Grippers bolt to the last part of a robot arm, which also houses a small round circuit board and its socket. The arm's turning plate has a 65.9 mm pilot 3 mm high, eight M3 × 12 screws through 6 mm on a 75 mm circle from 0°, and a 3 mm pin at 22.5°; an anchor and wires stand up to 13 mm into this part. The housing across the seam has a zero mark at the front, half-round, 2 mm wide and 4 mm long, and this part needs its match. The gripper's face lies 33.6 mm from the plate and needs four M5 threads, 9 mm deep, on 60 mm at 45°, a 46 mm recess 3 mm deep, and a 4 mm pin hole 6 mm deep on the same circle, at the front. The board is 63 mm across, with two screws on 54 mm at 0° and 180°, and its M8 panel socket, with a 10 mm collar 4 mm high, faces front. The load is 5 kg and up to 70 N m of twist, with frequent gripper changes beside people; 500 a year.

Almost every face is round and must run true to the arm's axis, so the part is turned from 6061-T6 bar, then drilled and tapped from three sides. The bar is strong enough for M5 threads that are used often; at 9 mm they are 1.8 diameters deep.

From the plate's side a 66 mm bore takes the pilot and runs 19 mm deep to a shelf for the board, clear of anchor and wires. Below it a 48 mm well, down to 27 mm, gives room for what stands on the board's underside. A 3.6 mm floor remains over the centring recess.

The ring is 88 mm outside, so its wall is 11 mm thick and takes the socket's M8 thread. A recess 11 mm wide and 3 mm deep sinks the socket's collar, all but its last 1 mm. The M3 threads are only 6.8 mm deep, because one of them ends above the socket; 0.95 mm of metal stays between the two.

The 72 mm gripper face stands out 3.6 mm, and a 3 mm round softens the ring's edge behind it.

CAD program (FreeCAD, mm):

```python
"""Tool mount."""

import math
import FreeCAD as App
import Part
from FreeCAD import Vector

TOOL_REACH = 80.6
EDGE = 0.5
PITCH = {3: 0.5, 5: 0.8}
DOWEL_LENGTH = 10
DOWEL_TIGHT = 2.98
MARK, MARK_LENGTH = 2, 4  # half-round zero marks on the two sides of a seam
POST_ANGLE = 45

# The small joint drive, whose adapter plate the mount is screwed to
SMALL_CIRCLE = 75  # screw circle of adapter plate and housing ledge
SMALL_SCREW = (3, 12)
SMALL_RING = 8  # places on that circle
SMALL_PILOT = 66
SMALL_PLATE = 6

J6_PORT_Z = 47
PIN = 4
TOOL_RING, TOOL_DEPTH, TOOL_FACE, TOOL_STEP, TOOL_ROUND = 88, TOOL_REACH - J6_PORT_Z, 72, 3.6, 3
TOOL_CIRCLE, TOOL_PILOT, TOOL_PILOT_DEPTH = 60, 46, 3
TOOL_SHELF = 19
TOOL_WELL = 48
TOOL_FLOOR = 27
TOOL_BOARD_HOLES = 54
TOOL_SOCKET_Z, TOOL_SOCKET, TOOL_SOCKET_SINK = 14, 10, 3  # M8 panel socket
TOOL_SPARE_THREAD = 0.8  # under the tips of the adapter plate's screws, one of which stands over the socket


def polar(radius, angle):
    return radius * math.cos(math.radians(angle)), radius * math.sin(math.radians(angle))


def circle_of(diameter, count, start=0.0):
    return [polar(diameter / 2, start + 360 * k / count) for k in range(count)]


def turn(profile):
    """Revolves a profile of (r, z) about z."""
    points = [Vector(r, 0, z) for r, z in profile]
    face = Part.Face(Part.makePolygon(points + points[:1]))
    return face.revolve(Vector(0, 0, 0), Vector(0, 0, 1), 360)


def holes(points, z, d, depth, kind, up=False):
    """A pattern of like blind holes. d is the thread's or the finished diameter, depth its full length."""
    if kind == "tap":
        drill, drilled = d - PITCH[d], depth + 3 * PITCH[d]
    else:
        drill, drilled = d - 0.2, depth + 1
    tool = turn([(0, 0), (d / 2, 0), (d / 2, -depth), (drill / 2, -depth),
                 (drill / 2, -drilled), (0, -drilled - 0.3 * drill)])
    rotation = App.Rotation(Vector(1, 0, 0), 180 if up else 0)
    return [tool.transformed(App.Placement(Vector(x, y, z), rotation).toMatrix()) for x, y in points]


# Turned body
ring, face, pilot = TOOL_RING / 2, -TOOL_DEPTH, SMALL_PILOT / 2
step = face + TOOL_STEP
mount = turn([
    (0, face + TOOL_PILOT_DEPTH),
    (TOOL_PILOT / 2, face + TOOL_PILOT_DEPTH),
    (TOOL_PILOT / 2, face + EDGE),
    (TOOL_PILOT / 2 + EDGE, face),
    (TOOL_FACE / 2 - EDGE, face),
    (TOOL_FACE / 2, face + EDGE),
    (TOOL_FACE / 2, step),
    (ring, step),
    (ring, -EDGE),
    (ring - EDGE, 0),
    (pilot + EDGE, 0),
    (pilot, -EDGE),
    (pilot, -TOOL_SHELF),
    (TOOL_WELL / 2, -TOOL_SHELF),
    (TOOL_WELL / 2, -TOOL_FLOOR),
    (0, -TOOL_FLOOR),
])
shoulder = [e for e in mount.Edges
            if isinstance(e.Curve, Part.Circle)
            and abs(e.Curve.Radius - ring) < 1e-4
            and abs(e.Curve.Center.z - step) < 1e-4]
mount = mount.makeFillet(TOOL_ROUND, shoulder)

# Rear: adapter screws, adapter dowel and tool board
m, length = SMALL_SCREW
dowel = polar(SMALL_CIRCLE / 2, POST_ANGLE - 180 / SMALL_RING)
tools = holes(circle_of(SMALL_CIRCLE, SMALL_RING, POST_ANGLE), 0, m, length - SMALL_PLATE + TOOL_SPARE_THREAD, "tap")
tools += holes([dowel], 0, DOWEL_TIGHT, DOWEL_LENGTH / 2, "ream")
tools += holes(circle_of(TOOL_BOARD_HOLES, 2), -TOOL_SHELF, 3, 6, "tap")

# Face: tool screws and tool pin
tools += holes(circle_of(TOOL_CIRCLE, 4, 45), face, 5, 9, "tap", up=True)
tools += holes([(0, -TOOL_CIRCLE / 2)], face, PIN, 6, "ream", up=True)

# Side: tool socket, both cylinders starting 1 mm outside the ring
socket = Vector(0, -ring - 1, -TOOL_SOCKET_Z)
tools.append(Part.makeCylinder(8 / 2, 12 + 1, socket, Vector(0, 1, 0)))
tools.append(Part.makeCylinder((TOOL_SOCKET + 1) / 2, TOOL_SOCKET_SINK + 1, socket, Vector(0, 1, 0)))

# Zero mark
tools.append(Part.makeCylinder(MARK / 2, MARK_LENGTH, Vector(0, -ring, -MARK_LENGTH)))

result = mount.cut(tools)
Part.show(result)
```
